The open ends of a box beam are closed by sheet lids, and one end holds electrical terminals. Dust must stay out.

The beam's end is 260 x 160 mm, 8 mm thick, with 12 mm outer corners. The lid is a flat sheet with its two short sides folded over the beam's sides, so its inside is 260 mm wide; the bends have an inner radius of about 2 mm. Four M5 screws enter from the sides. When their holes line up, the gap between lid and beam end is 4 mm.

Note that the screws run across the lid and can't pull it tight. One fitter has to press it home with one hand, holding a screw in the other, so keep the force below 100 N. The lid comes off with its seal attached. 80 pieces a year.

The hand force picks the material. The foam touches the beam's end on about 5,160 mm². Extra-soft microcellular urethane gives 12 kPa when squeezed by a third, so the lid needs 5,160 x 0.012 = 62 N. A foam five times as stiff would need over 300 N, and the screw holes would never line up by hand.

The frame is 6 mm thick and goes down to 4 mm. It measures 256 x 158 mm outside, which keeps it 2 mm off the lid's folded sides, so that the bends hardly lift it. The band is 10 mm wide. It covers 6 to 7 mm of the 8 mm wall, 5 mm at the corners, and overhangs a little inward, which allows for a lid that sits off centre. Outer corners have 14 mm radii to suit the tube's.

It is laser-cut from self-adhesive sheet and stuck to the lid, so it comes away with it.

The part in FreeCAD (millimetres):

```python
"""Lid gasket."""

import FreeCAD as App
import Part
from FreeCAD import Vector


class Tube:
    def __init__(self, width, height, wall, radius):
        self.width = width
        self.height = height
        self.wall = wall
        self.radius = radius


BRIDGE = Tube(260, 160, 8, 12)
GASKET_THICK = 6


def rounded_box(width, height, radius, thick):
    box = Part.makeBox(width, height, thick, Vector(-width / 2, -height / 2, 0))
    corners = [e for e in box.Edges if e.BoundBox.ZLength > thick / 2]
    return box.makeFillet(radius, corners)


def make_tube(tube, length):
    outer = rounded_box(tube.width, tube.height, tube.radius, length)
    inner = rounded_box(tube.width - 2 * tube.wall, tube.height - 2 * tube.wall, tube.radius - tube.wall, length)
    return outer.cut(inner)


def make_lid_gasket():
    """Extra-soft microcellular urethane, 12 kPa at a third squeezed: 62 N seats the lid on its screw holes."""
    return make_tube(Tube(BRIDGE.width - 4, BRIDGE.height - 2, 10, 14), GASKET_THICK)


result = make_lid_gasket()
Part.show(result)
```
